- Holds three motor leads where they enter a drone's folding arm, so that folding never pulls on the motor's plug.
- Leads: 2 mm silicone, side by side at 2.1 mm pitch. Both ends may already carry parts, so they can't be threaded through a tight hole.
- Seat: an 11 mm bore, 5 mm long. Its outer end is a shoulder facing a tube of 16 mm bore, whose axis is 1.5 mm lower.
- The pull comes from the frame's side, away from that tube.
- On the frame's side, 10.7 mm from the shoulder with the arm out, a wall has an 11 mm hole for the leads. The hole's axis there lies 1.1 mm above the bore's, and 5 degrees off it. Between bore and wall the arm's socket runs on as a channel 11.4 mm wide, open at the top.
- Behind that wall the leads have 26 mm of slack, of which folding draws 19.
- The arm folds through 95 degrees about the leads' flat side. They must not bend tighter than 6 mm radius.
- -10 to +40 °C; 2,000 a year.

The leads can't be threaded, so the grip is split. They go in sideways by a 0.8 mm slit and lie in a slot of 6.2 x 2 mm. The body is 11.8 mm across, and pushing it into the 11 mm bore squeezes it shut on them. No clamp or tie is needed.

A flange of 12.8 x 2 mm rests on the shoulder and takes the pull from the frame's side. It still fits inside the 16 mm tube with its axis 1.5 mm off centre.

Towards the frame the plug narrows to an 8 mm nose that reaches a little into the wall's 11 mm hole. Its mouth flares at 6 mm radius on both flat sides, so the leads fold over rubber and not over the bore's edge. The 8 mm nose has room for only 53 to 60 degrees of that curve. The rest of the fold they bend freely on their way to the wall, so they must keep their slack: a taut lead would kink over the nose's rim.

EPDM is soft enough to close round the leads. It is pressed in a two-part mould, with a blade standing in the cavity for slot and slit.

The part in build123d (millimetres):

```python
"""Cable grip. A split rubber plug; z runs outward along the arm, and the seat's shoulder lies at z = 4. The leads go in by its slit, and the socket's bore squeezes it shut on them. Its flange takes their pull."""

from build123d import *

TUBE_START = 4
PHASE_WIRE, PHASE_PITCH = 2, 2.1  # a motor's three 18 AWG silicone leads lie side by side, so that they fold about their flat side
RIBBON_W = 2 * PHASE_PITCH + PHASE_WIRE
GRIP_BORE = 11
RELIEF_X = -1
GRIP_SQUEEZE, GRIP_SLIT, GRIP_FLANGE = 0.8, 0.8, (12.8, 2)
GRIP_NOSE_D, GRIP_NOSE_X, GRIP_MOUTH_X, GRIP_BEND = 8, -6, -4.5, 6  # its nose overhangs the socket's lip, and the leads fold over this radius


def spun(profile):
    """A body of revolution about z, from its (radius, z) outline."""
    with BuildPart() as body:
        with BuildSketch(Plane.XZ):
            Polygon(*profile, align=None)
        revolve(axis=Axis.Z)
    return body.part


nose, body, flange, tip, end = GRIP_NOSE_D / 2, (GRIP_BORE + GRIP_SQUEEZE) / 2, GRIP_FLANGE[0] / 2, GRIP_MOUTH_X - GRIP_BEND, TUBE_START + GRIP_FLANGE[1]
with BuildPart() as grip:
    add(spun([(0, tip), (nose, tip), (nose, GRIP_NOSE_X), (body, RELIEF_X), (body, TUBE_START), (flange, TUBE_START), (flange, end), (0, end)]))
    with BuildSketch(Plane.XY.offset(tip)):
        SlotOverall(RIBBON_W, PHASE_WIRE, rotation=90)
        Rectangle(GRIP_SLIT, 2 * flange, align=(Align.CENTER, Align.MIN))
    extrude(amount=end - tip, mode=Mode.SUBTRACT)
    with BuildSketch(Plane.XZ):
        with Locations((0, GRIP_MOUTH_X)):
            Rectangle(2 * flange, GRIP_BEND, align=(Align.CENTER, Align.MAX))
            with GridLocations(2 * GRIP_BEND + PHASE_WIRE, 0, 2, 1):
                Circle(GRIP_BEND, mode=Mode.SUBTRACT)
    extrude(amount=flange, both=True, mode=Mode.SUBTRACT)

result = grip.part
```
